The waist joint of a household robot needs a stiff, coaxial shell round its motor, between the reducer in front and the cap that bolts the joint to the robot's column; it passes 206 N m lasting and 453 N m at peak. Measured back from the reducer's rear face (126 across, with a recess of 104 by 2.5 deep and eight M5 screws on a 117 circle), it holds a 25 x 37 x 7 ball bearing at 0 to 7 mm, a 100 mm stator at 14 to 29 with 95 mm windings standing out 6 at each end, and a brake whose 100 mm rim lies at 51 to 54. The cap's 99.97 mm register enters at 61 to 63, with eight M5 screws on a 114 circle; nearby covers leave a bore of 129, and two housings are needed a year.

Bearing, stator, brake and cap must share one axis, so I turn the housing from 6061-T6 and bore all their seats from the rear in one chucking.

The bearing seat is 36.99 mm, 0.01 tight, and ends on a 2 mm lip. The stator bore is 100.08 mm, which leaves 0.04 a side for adhesive, and runs on to the rear to take the brake's rim and the cap. At 14 mm it steps down to 97.5 mm: the step stops the stator, and the windings clear it by 1.25 mm a side. The cap carries the shaft's rear bearing, yet its 99.97 mm register has 0.11 mm of play in the 100.08 mm bore and can sit 0.055 mm off the axis. A bore 0.03 mm wider than that register would be 100.00 mm, and leave the 100 mm stator no room to pass. So I keep the bore and ask the cap's designer to turn the register to 100.05 mm: that would leave 0.03 mm of play, and the cap at most 0.015 mm off. Until the register is changed, the cap is not held on the axis.

In front, a 103.97 mm spigot, 2 mm high, centres the reducer. The outside is 126 mm, flush with it. That leaves a 13 mm wall for M5 threads 13 mm deep at both ends. At peak each rear screw carries 453 / (8 x 0.057) = 993 N sideways; 7 kN of preload at friction 0.15 holds 1,050 N.

CAD program (build123d, mm):

```python
"""Motor housing 40. z = 0 is the joint's output face; the reducer's rear face lies at z = -52, and the housing runs back from there to z = -115."""

import math
from types import SimpleNamespace as Sizes
from build123d import *

SMALL = dict(case_m=3, out_m=4, bearing=(17, 26, 5), bore=13, tube=12, stator=50, rim=1.6, coil=4, air=35, rotor=26,
             brake=(46, 12), board=6.5, cap=(4, 1.5), spigot=30, posts=40, lead=20.5, rear_n=6, tail=(15, 21, 4))
DRIVE = {
    17: Sizes(**SMALL, od=62, gear=27, flange=12, out=42, case_pcd=56, case_n=8, out_pcd=32, out_n=6, pilot=20, stack=8, rear_pcd=56, rear_m=3, ratio=120),
    20: Sizes(**SMALL, od=70, gear=40, flange=32, out=50, case_pcd=62, case_n=12, out_pcd=38, out_n=8, pilot=24, stack=14, rear_pcd=61, rear_m=4, ratio=160),
    40: Sizes(od=126, gear=52, flange=20, out=100, case_pcd=117, case_m=5, case_n=8, out_pcd=76, out_m=6, out_n=8, pilot=48, bearing=(25, 37, 7), bore=19,
              tube=18, stator=100, stack=15, rim=2.5, coil=6, air=75, rotor=62, brake=(90, 18), board=7, cap=(5, 2), spigot=46, posts=76, lead=34,
              rear_pcd=114, rear_m=5, rear_n=8, tail=(20, 27, 4), ratio=160)}
TAIL = Sizes(spigot=7.5, relief=0.4, lip=0.9, collar=0.8, ring=2.2, seat=10, press=0.025)  # the cable tube, its rear bearing and the joint encoder
for d in DRIVE.values():
    d.z_bearing = -d.gear - d.bearing[2]
    d.z_stack = d.z_bearing - 1 - d.coil
    d.z_brake = d.z_stack - d.stack - d.coil - 1
    d.z_board = d.z_brake - d.brake[1]
    d.z_cap = d.z_board - d.board
    d.length = sum(d.cap) - d.z_cap
    d.hub = d.bearing[0] + 2.6
    d.z_floor = d.z_cap - d.bearing[2] - 0.2
    d.z_tail = d.z_floor - TAIL.relief - TAIL.lip - d.tail[2]
    d.z_end = d.z_tail - TAIL.collar - TAIL.ring
RACE = 0.01
SLIP = 0.03
BOND = 0.08
LEAD_IN = 0.5
HOUSING_POST = 27
PITCH = {2.5: 0.45, 3: 0.5, 4: 0.7, 5: 0.8, 6: 1, 8: 1.25, 10: 1.5, 22: 1.5}
TAP_DRILL = {2.5: 2.05, 3: 2.5, 4: 3.3, 5: 4.2, 6: 5, 8: 6.8, 10: 8.5}
AXES = {"x": Vector(1, 0, 0), "y": Vector(0, 1, 0), "z": Vector(0, 0, 1)}
ADD = Mode.ADD
CUT = Mode.SUBTRACT
DOWN = (Align.CENTER, Align.CENTER, Align.MAX)
FLIP = Rot(180, 0, 0)


def outline(corners, inset=0.0):
    """A face from corners (u, v) or (u, v, radius), drawn `inset` further in."""
    points = [Vector(c[0], c[1]) for c in corners]
    turn = math.copysign(1, sum(a.cross(b).Z for a, b in zip(points, points[1:] + points[:1])))
    arcs = []
    for k, corner in enumerate(corners):
        before, after = (points[k] - points[k - 1]).normalized(), (points[(k + 1) % len(points)] - points[k]).normalized()
        half, side = math.radians(before.get_angle(after)) / 2, math.copysign(1, before.cross(after).Z)
        toward = (after - before).normalized()
        tip = points[k] + toward * (side * turn * inset / math.cos(half))
        r = max(corner[2] - side * turn * inset, 0.5) if len(corner) > 2 and corner[2] else 0
        arcs.append((tip - before * r * math.tan(half), tip + toward * r * (1 / math.cos(half) - 1), tip + after * r * math.tan(half)))
    edges = []
    for (start, middle, end), following in zip(arcs, arcs[1:] + arcs[:1]):
        if (end - start).length > 1e-6:
            edges.append(Edge.make_three_point_arc(start, middle, end))
        if (following[0] - end).length > 1e-6:
            edges.append(Edge.make_line(end, following[0]))
    return Face(Wire(edges))


def rect(u0, u1, v0, v1, r=0):
    return [(u0, v0, r), (u1, v0, r), (u1, v1, r), (u0, v1, r)]


def both_sides(half):
    """Corners of the right half, and their mirror image."""
    return half + [(-c[0], *c[1:]) for c in reversed(half) if c[0]]


def at(point, way=(0, 0, 1), across=None):
    """A place whose z points along `way`, and its x `across`."""
    return Location(Plane(point, x_dir=across, z_dir=way))


def turned(profile, axis="z", mode=ADD, inset=0.0, centre=(0, 0, 0)):
    """A body of revolution from corners (radius, along); a profile that starts on the axis is solid."""
    face = outline(profile, inset) if profile[0][0] else outline(both_sides(profile[1:-1]), inset) & outline(rect(0, 999, -2000, 2000))
    place = at(centre, AXES[axis])
    revolve((place * Rot(90, 0, 0) * face).faces(), Axis(centre, AXES[axis]), mode=mode)


def circle_of(pcd, count, z=0.0, start=None, place=Location()):
    """Places on a bolt circle, half a step off the x axis unless `start` is given."""
    first = 180 / count if start is None else start
    return [place * Rot(0, 0, first + 360 * k / count) * Pos(pcd / 2, 0, z) for k in range(count)]


def drill(places, d, depth):
    """Holes from each place along its -z."""
    with Locations(*places):
        Cylinder(d / 2, depth, align=DOWN, mode=CUT)


def tap(places, m, depth):
    """Blind threads, drilled three pitches deeper."""
    drill(places, m, depth)
    drill(places, TAP_DRILL[m], depth + 3 * PITCH[m])


X, Y, Z = AXES.values()


def rear_screws(size, place=Location(), z=0.0):
    """Places that look away from the drive's rear face, z outside it."""
    d = DRIVE[size]
    return circle_of(d.rear_pcd, d.rear_n, d.length + z, 0 if d.rear_n == 6 else None, place * FLIP)


def case_screws(size, z):
    return circle_of(DRIVE[size].case_pcd, DRIVE[size].case_n, z)


def housing_posts(size, place=Location()):
    """Two threads in a housing's side, for covers."""
    return [place * at((side * DRIVE[size].od / 2, 0, -DRIVE[size].gear - HOUSING_POST), X * side) for side in (1, -1)]


size = 40

d = DRIVE[size]
front, back, seat, c = -d.gear, d.cap[0] - d.length, (d.bearing[1] - RACE) / 2, LEAD_IN
spigot, coils, stator = (d.out + 4 - SLIP) / 2, d.stator / 2 - d.rim / 2, (d.stator + BOND) / 2
with BuildPart() as housing:
    turned([(seat - 1.5, front + 2), (spigot - c, front + 2), (spigot, front + 2 - c), (spigot, front), (d.od / 2, front), (d.od / 2, back), (stator + c, back),
            (stator, back + c), (stator, d.z_stack), (coils, d.z_stack), (coils, d.z_bearing), (seat + c, d.z_bearing), (seat, d.z_bearing + c), (seat, front), (seat - 1.5, front)])
    tap(case_screws(size, front), d.case_m, 2 * d.case_m + 3)
    tap(rear_screws(size, z=-d.cap[0]), d.rear_m, 2 * d.rear_m + 3)
    if size < 40:
        drill(housing_posts(size), 3, d.od / 2 - stator + 1)

result = housing.part
```
